Four uprights carry a robot arm on top of an equipment cabinet; 240 are needed a year. One design should serve all four corners.

Heights are from the post's middle.

- A 20 mm steel plate lies on top at +270 mm and a steel foot plate below at -270 mm. Both are welded on.
- Post centres: 268 x 500 mm apart.
- On the two left posts, three equipment shelves are screwed to the inward face with M5 screws at -180, 0 and +180 mm.
- Each shelf slides on two steel angles, 15 x 15 x 3 mm, one on the left and one on the right. They are welded to the posts' inward faces, with their tops 18 mm below the shelf's screws.
- On the two front posts, the cabinet's front wall is screwed to the forward face with M5 screws at ±200 mm.
- Screws go in from outside; the post's inside can't be reached.
- The arm twists the top plate with up to 459 N m about a vertical axis. Sway there should stay below 0.5 mm.
- Dry indoor use.

Stiffness against twisting decides the section. The posts stand 284 mm from the centre, so 459 N m puts 405 N across each. For a 40 x 40 x 3 mm tube, built in at both ends over 540 mm, that gives 0.26 mm of sway and about 29 MPa. A square tube is equally stiff in every direction, which suits a load that crosses each corner at an angle.

S235 tube is sawn to 540 mm and welded to both plates. Since nobody can hold a nut inside, the screws go into M5 rivet nuts, set in 7 mm holes through one wall.

Three holes lie on one face, and two on the face beside it. Both rows are symmetrical about the middle, so a post turned end for end becomes the opposite hand. Three of the four corners leave some holes unused, which costs less than keeping several versions apart.

The part in CadQuery (millimetres):

```python
"""Cabinet post, lying along x with its middle at the origin. Shelves screw to its -y face, the front wall to its +z face; turned end for end it serves the other side."""

import cadquery as cq

RIVET_D = 7  # hole for an M5 rivet nut
DECK = 290  # height above the floor of the deck under the cabinet
SKIN = 2
DECK_T = 4
TUBE = 40
TUBE_WALL = 3
TUBE_R = 4.5
UPPER_Z = DECK - DECK_T - TUBE / 2
PAD = (40, 130, 12)
FOOT_T = 10
ROOF = DECK + 580
SEAT_T = 20
POST_LOW, POST_TOP = UPPER_Z + TUBE / 2 + PAD[2] + FOOT_T, ROOF - SKIN - SEAT_T
SHELF_PITCH = 180
HOOD_SCREW_XS = [k * 200 for k in (-1, 1)]


def box_tube(length):
    """Square tube along x, about its middle."""
    inside = TUBE - 2 * TUBE_WALL
    bore = cq.Workplane("XY").box(length, inside, inside).edges("|X").fillet(TUBE_R - TUBE_WALL)
    return cq.Workplane("XY").box(length, TUBE, TUBE).edges("|X").fillet(TUBE_R).cut(bore)


post = (
    box_tube(POST_TOP - POST_LOW)
    .copyWorkplane(cq.Workplane("XZ", origin=(0, -TUBE / 2, 0)))
    .rarray(SHELF_PITCH, 1, 3, 1)
    .circle(RIVET_D / 2)
    .cutBlind(-TUBE_WALL)
    .copyWorkplane(cq.Workplane("XY", origin=(0, 0, TUBE / 2)))
    .pushPoints([(x, 0) for x in HOOD_SCREW_XS])
    .circle(RIVET_D / 2)
    .cutBlind(-TUBE_WALL)
)

result = post
```
